- Carries a laser fibre high above a robot's elbow, so that it can hang in wide bends.
- It stands upright on a steel foot plate, which has an 8 mm hole under the rod's centre.
- The fibre's sling is tied on 484 mm above the plate and mustn't slide down.
- Room: when the elbow folds, a casting passes 540 mm above the plate.
- Load: the fibre's own weight is small, but allow a sideways pull of 100 N at the sling when it catches on something.
- Swings with the elbow at up to 180°/s, in a welding shop.
- 300 needed each year.

A pull of 100 N at 484 mm bends the foot of the rod with 48 N m. A tube carries that with less swinging weight than a solid bar. At 20 mm across with a 3 mm wall its section modulus is 597 mm³, so the stress is 48,400 / 597 = 81 MPa, far below the 355 MPa of S355.

The steel welds directly to the foot plate, and the two are zinc plated together. The plating bath drains through the hole in the foot.

The tube is sawn to 510 mm. That leaves 26 mm above the sling and 30 mm to the casting that passes overhead, enough for a soft cap on the open end.

A 6 mm hole drilled across the tube at 484 mm takes the sling's tie, so it can't slip down. The bending is almost nothing at that height, so the hole costs no strength.

The model, in CadQuery:

```python
"""Fibre rod."""

import cadquery as cq

ROD_D = 20
ROD_LENGTH = 510

ROD_WALL = 3
SLING_Z = ROD_LENGTH - 26

rod = cq.Workplane("XY").circle(ROD_D / 2).circle(ROD_D / 2 - ROD_WALL).extrude(ROD_LENGTH)

# the fibre's sling is tied here
sling_hole = cq.Workplane("YZ", origin=(0, 0, SLING_Z)).circle(6 / 2).extrude(ROD_D, both=True)

result = rod.cut(sling_hole)
```
